A robot's camera mast, an 80 × 80 mm aluminium profile, stands on its base through a 20 mm high gap that safety scanners look through. Your part fills that gap under the mast.

Datum: mast axis, x outboard, y rearward. The profile's end has M8 threads at (±30, ±30). Below is a 6 mm deck and above a 3 mm floor plate with a notch round the profile, open outboard; M8 clearance holes in both are at x −57, −15 and 27, y ±65. The deck also has 6.1 mm locating holes at (−57, 0) and (35, 0).

One scanner stands at (14, −226) and looks rearward. Keep all material inboard of a line leaving it 9° outboard. Inboard and lengthwise there is room to x −75, y ±85.

A push high on the mast brings 100 Nm. The edge is visible. Build rate: 200 robots a year, one each.

The gap fixes the height at 20 mm, and a solid block is the plainest way to carry 100 Nm through it. I mill it from 6061-T6 plate, faced on both sides so that the mast stands upright, and paint it.

The mast is screwed on from below first. Its M8 heads sink into 15 mm counterbores, 9 mm deep, which leaves 11 mm of metal under them and a flat underside. Taken by two screw pairs 60 mm apart, the moment is 100/0.06/2 = 833 N a screw.

Six 9 mm holes then let bolts clamp floor, foot and deck together. Two 6 mm dowels, pressed into 5.98 mm holes, enter the deck's looser holes, so the mast finds its place and direction before any bolt is in.

In plan it is 160 mm long. The outer edge slants 9°, from x = 36 to 61 mm, about 1 mm inside the sight line; a square block as wide as its rear end would block the scanner's view. Corners are R8.

The part in build123d (millimetres):

```python
"""Mast foot."""

from math import radians, tan
from build123d import *

def grid(dx, dy, x=0, y=0):
    """The four corners of a hole pattern."""
    return [(x + i * dx / 2, y + j * dy / 2) for i in (-1, 1) for j in (-1, 1)]


SLOT_H = 20
SPINE_SCREW = 30
FOOT_BACK, FOOT_FRONT_W, FOOT_L, FOOT_SLANT = 70, 106, 160, 9
FOOT_BOLTS, DOWELS = [(x, y) for x in (-57, -15, 27) for y in (-65, 65)], [(-57, 0), (35, 0)]
FOOT_R = 8
FOOT_SINK = 9
FOOT_SINK_D = 15
DOWEL_PRESS = 5.98
LOW = (Align.CENTER, Align.CENTER, Align.MIN)
CLEAR = {3: 3.4, 4: 4.5, 5: 5.5, 6: 6.6, 8: 9}


def slope(angle):
    return tan(radians(angle))


def aim(point, normal, x=None):
    """A place whose z points along normal."""
    return Plane(point, x or ((0, 1, 0) if abs(normal[0]) > 0.9 else (1, 0, 0)), normal).location


def round_bar(d, z0, z1, mode=Mode.ADD):
    with Locations((0, 0, min(z0, z1))):
        return Cylinder(d / 2, abs(z1 - z0), align=LOW, mode=mode)


def pierce(places, d, depth):
    with Locations(*places):
        round_bar(d, -depth, 0, Mode.SUBTRACT)


SPINE_SCREWS = grid(2 * SPINE_SCREW, 2 * SPINE_SCREW)
FOOT_EDGE = [(FOOT_FRONT_W - FOOT_BACK + run * slope(FOOT_SLANT), run - FOOT_L / 2) for run in (0, FOOT_L)]


def foot_outline():
    """Its outer edge slants 9 degrees, parallel to the scanner's sight line and about 1 mm inside it."""
    with BuildSketch() as outline:
        Polygon((-FOOT_BACK, -FOOT_L / 2), *FOOT_EDGE, (-FOOT_BACK, FOOT_L / 2), align=None)
        fillet(outline.vertices(), FOOT_R)
    return outline.sketch


with BuildPart() as foot:
    extrude(foot_outline(), SLOT_H, dir=(0, 0, 1))
    pierce([(x, y, SLOT_H) for x, y in FOOT_BOLTS], CLEAR[8], SLOT_H)
    pierce([(x, y, SLOT_H) for x, y in DOWELS], DOWEL_PRESS, SLOT_H)
    with Locations(*[aim((x, y, 0), (0, 0, -1)) for x, y in SPINE_SCREWS]):
        CounterBoreHole(CLEAR[8] / 2, FOOT_SINK_D / 2, FOOT_SINK)

result = foot.part
```
